Design the removable right side of a graphics card enclosure. It comes off by hand, without a tool or any fastener of its own, once the lid above is gone. Datum: middle of the case's lower rear edge; x right, y forward, z up, in mm.

- End walls have their outer faces at y 1.2 and 380.8. Their side flanges, x 96.6 to 97.6, reach 12.5 inwards from those faces. Each has two notches with lower edges at z 46 and 156, 14 high, open from 4.5 inwards.
- The base ends at z 21. The lid's skirt, outer face x 99, ends at z 175. In front, the rim of the fascia, as wide as the case, stands at y 382.7.
- Above z 30 and between y 14 and 361, a card may come right up to x 97.

The card's cooling air, about 21 L/s, enters here through at least 9,000 mm² of openings, none of which may admit a 12 mm finger. A hand may push with 50 N. The panel must be earthed to the walls. 20,000 a year.

Gravity can hold this panel. Four tabs, lanced at 30 degrees inwards and down, enter the notches and wedge on their lower edges. The panel's weight then draws it against the flanges, so there is no play, a thicker coat only seats it slightly higher, and the bare tabs make the earth contact. They must rise about 5 mm to come out, and the lid leaves 0.8.

The sheet is 1.2 mm DC01 steel. A progressive die pierces, lances and folds the ends, because the tabs are too close to those bends for a brake punch. The lower edge is folded afterwards, and the part is powder coated with its tabs masked. The end walls are coated as well, so the notches' lower edges, and 3 mm of the flanges' inner faces below them, must be masked too; otherwise the tabs bear on paint and the panel is not earthed.

Air enters through 548 holes of 5 mm, which is 10,760 mm² or about 2 m/s.

Against a push, the lower edge has an 8 mm return, below the card. The upper edge has a bead 190 mm long that rises 2 mm outwards, since the card needs the space inside.

The part in FreeCAD (millimetres):

```python
"""Side panel."""

import FreeCAD as App
import Part
from FreeCAD import Vector
from math import cos, radians, sin, tan

WIDTH = 198
DEPTH = 382
SKIN = 1.2
PLAY, FIT = 0.2, 0.7  # clearances before coating: a close one, and one for faces that lie some bends apart
OVER = FIT / 2  # the panel's end flanges stand so far off the end walls
SIDE = WIDTH / 2
EDGE = 2 * SKIN  # outer radius of the panel's bends
LIP = 8
COVER_BOTTOM = 24.5
SEAM = 175
SEAM_GAP = 0.8
RETURN, RETURN_END = 8, 24  # the lower edge's inward return: its width, and its distance from the case's ends
POST_X = SIDE - SKIN - PLAY  # outer face of the end walls' side flanges
INTAKE_D, INTAKE_PITCH = 5, (8, 7)
CARD_INTAKE = (37, 15)
LANCE_W, LANCE_L, LANCE_RISE = 7, 10, 30
PANEL_X = POST_X + SKIN  # the side panel's weight draws it against the end walls, so it has no play and its bare hooks earth it
PANEL_LANCES = [(y, z) for y in (10, DEPTH - 10) for z in (50, 160)]
PANEL_BEAD, PANEL_BEAD_Z = (190, 8, 3, 2), 162  # stiffens the side panel's upper edge from outside the card's room
RELIEF = 1.8
X, Y, Z = Vector(1, 0, 0), Vector(0, 1, 0), Vector(0, 0, 1)


def intake(centre, count, spacing=INTAKE_PITCH):
    """Staggered hole centres about a point."""
    (columns, rows), (pitch, rise) = count, spacing
    return [(centre[0] + (i - (columns - 1 - j % 2) / 2) * pitch, centre[1] + (j - (rows - 1) / 2) * rise)
            for j in range(rows) for i in range(columns - j % 2)]


def flange(start, web, reach, leg, length, tip=1.5):
    """A sheet that reaches along web from its outer corner, with a square bend and an inward leg."""

    def at(along, inward):
        return start + web * along - X * inward

    def bend(radius):
        near, middle = EDGE - radius, EDGE - radius * cos(radians(45))
        return Part.Arc(at(near, EDGE), at(middle, middle), at(EDGE, near)).toShape()

    web_lines = Part.makePolygon([at(EDGE, 0), at(reach, 0), at(reach, SKIN), at(EDGE, SKIN)])
    leg_lines = Part.makePolygon([at(SKIN, EDGE), at(SKIN, leg), at(0, leg), at(0, EDGE)])
    outline = Part.Wire([bend(EDGE)] + web_lines.Edges + [bend(EDGE - SKIN)] + leg_lines.Edges)
    sheet = Part.Face(outline).extrude(web.cross(-X) * length)
    corners = [
        e for e in sheet.Edges
        if abs(e.CenterOfMass.x - (start.x - leg)) < 0.01 and abs(e.Length - SKIN) < 0.01
    ]
    return sheet.makeFillet(tip, corners)


def emboss(body, centre, size):
    """A bead with walls at 45 degrees that rises from a face; size holds for its flat top."""
    length, width, corner, height = size
    length, width = length + 2 * height, width + 2 * height
    # the block's straight foot fills the sheet's thickness
    bead = Part.makeBox(SKIN + height, length, width, centre - Vector(SKIN, length / 2, width / 2))
    bead = bead.makeFillet(
        corner + height, [e for e in bead.Edges if abs(e.CenterOfMass.x - bead.CenterOfMass.x) < 0.01]
    )
    rim = [e for e in bead.Edges if abs(e.CenterOfMass.x - (centre.x + height)) < 0.01]
    bead = bead.makeChamfer(height, rim)
    return body.fuse(bead).removeSplitter().cut(bead.translated(Vector(-SKIN, 0, 0)))


def lance(root):
    """A tab cut from the sheet downward and bent inward; its root lies in the sheet's middle."""
    half, turn = SKIN / 2, radians(LANCE_RISE)
    mitre = half * tan(turn / 2)
    along = Vector(-sin(turn), 0, -cos(turn)) * LANCE_L
    out = Vector(-cos(turn), 0, sin(turn)) * half
    opening = Part.makeBox(SKIN, LANCE_W, LANCE_L, root - Vector(half, LANCE_W / 2, LANCE_L))
    section = [
        Vector(half, 0, mitre),
        Vector(half, 0, -mitre),
        along - out,
        along + out,
        Vector(-half, 0, mitre),
    ]
    start = root - Y * (LANCE_W / 2)
    points = [start + p for p in section]
    tab = Part.Face(Part.makePolygon(points + points[:1])).extrude(Y * LANCE_W)
    return opening, tab


def bottom_return():
    """The inward flange that stiffens the panel's lower edge, with a relief at each end."""
    length, height = DEPTH - 2 * RETURN_END, EDGE + SKIN
    gap = Part.makeBox(SKIN, length + 2 * RELIEF, height, Vector(POST_X, RETURN_END - RELIEF, COVER_BOTTOM))
    edge = flange(Vector(PANEL_X, DEPTH - RETURN_END, COVER_BOTTOM), Z, height, RETURN, length)
    return gap, edge


def perforate(body, centres):
    """Round holes through the web, whose two sides are the body's largest faces."""

    def by_x(face):
        return face.CenterOfMass.x

    faces = sorted(body.Faces, key=lambda f: f.Area)
    inner, outer = sorted(faces[-2:], key=by_x)
    inner_rims, outer_rims = [], []
    for y, z in centres:
        plug = Part.makeCylinder(INTAKE_D / 2, SKIN, Vector(POST_X, y, z), X)
        low, wall, high = sorted(plug.Faces, key=by_x)
        # a hole's wall and rims are those of its plug, turned inside out
        inner_rims.append(low.Wires[0].reversed())
        outer_rims.append(high.Wires[0].reversed())
        faces.append(wall.reversed())
    inner.cutHoles(inner_rims)
    outer.cutHoles(outer_rims)
    return Part.Solid(Part.Shell(faces))


top = SEAM - SEAM_GAP
panel = flange(Vector(PANEL_X, -OVER, COVER_BOTTOM), Y, DEPTH / 2 + OVER, LIP, top - COVER_BOTTOM)
panel = panel.fuse(panel.mirror(Vector(0, DEPTH / 2, 0), Y)).removeSplitter()
details = [bottom_return()]
for y, z in PANEL_LANCES:
    details.append(lance(Vector(PANEL_X - SKIN / 2, y, z)))
panel = panel.cut([opening for opening, _ in details]).fuse([sheet for _, sheet in details])
panel = emboss(panel, Vector(PANEL_X, DEPTH / 2, PANEL_BEAD_Z), PANEL_BEAD)
panel = perforate(panel, intake((DEPTH / 2, (COVER_BOTTOM + top) / 2), CARD_INTAKE))

result = panel
Part.show(result)
```
